Design the seat for a steering gearmotor on the front axle beam of a small truck.

- The beam is an S355 tube, 60 wide and 80 high, with outside corners of 9 radius. The seat belongs on top of it.
- The gearmotor's output axis is vertical, over the beam's middle. Its flat foot is 110 across the beam and has four M8 threads, 16 deep, at 46 across and 35 along from the axis.
- The screws must be reached from below with the beam in place.
- The pinion's teeth push with 1.7 kN across the beam, 93.5 above the beam's top, when a road wheel is blocked.
- Along the beam, the springs' U-bolts begin 68 from the axis.
- The axle works in floor dirt, and 20 are built a year.

The screws lie 46 from the axis and the beam ends at 30, so a plate that overhangs the beam leaves their heads free below. An M8 head reaches in to about 38.5, which clears the beam's side by 8.

I make it a flat plate of S355, 120 x 100 x 8, laser-cut with 8 mm corners, and weld it to the tube, which is the same steel. It stops 18 short of the springs' U-bolts. The four holes are 9.

The tooth load tips the gearmotor: 1.7 kN x 85.5 mm = 145 N m, or about 1.6 kN on the pair of screws at one side. They pull 25 out from where the beam's flat top ends. On a section of 100 x 8 that is 40,000 / 1067 = 37 MPa. With 8 of grip, a 20 mm screw still enters the foot by 12.

CAD program (build123d, mm):

```python
"""Servo plate."""

from build123d import *

Z = Vector(0, 0, 1)
CUT = Mode.SUBTRACT
SIDES = (-1, 1)  # near, far
CLEAR = {3: 3.4, 4: 4.5, 6: 6.6, 8: 9, 10: 11, 12: 12.2, 14: 15}
SERVO_SCREWS, SERVO_PLATE_T = [(a * 46, b * 35) for a in SIDES for b in SIDES], 8


def outline(points, plane=Plane.XY):
    """A sketch through corners (x, y) or (x, y, radius)."""
    with BuildSketch(plane) as sketch:
        Polygon(*[p[:2] for p in points], align=None)
        for x, y, radius in (p for p in points if len(p) > 2):
            fillet(sketch.vertices().sort_by_distance((x, y, 0))[0], radius)
    return sketch.sketch


def rectangle(x, y, radius=None):
    return [(u, v, radius) if radius else (u, v) for u, v in ((x[0], y[0]), (x[1], y[0]), (x[1], y[1]), (x[0], y[1]))]


def about(half):
    return -half, half


def plate(points, span, plane=Plane.XY, mode=Mode.ADD):
    extrude(outline(points, plane.offset(span[0])), span[1] - span[0], dir=plane.z_dir, mode=mode)


def block(x, y, z, radius=None, mode=Mode.ADD):
    plate(rectangle(x, y, radius), z, mode=mode)


def boss(d, spots, way, length, mode=Mode.ADD):
    with Locations(*[Plane(spot, z_dir=way).location for spot in spots]):
        Cylinder(d / 2, length, align=(Align.CENTER, Align.CENTER, Align.MIN), mode=mode)


def drill(d, spots, way, depth):
    boss(d, spots, way, depth, CUT)


with BuildPart() as part:
    block(about(60), about(50), (0, SERVO_PLATE_T), 8)
    drill(CLEAR[8], SERVO_SCREWS, Z, SERVO_PLATE_T)

result = part.part
```
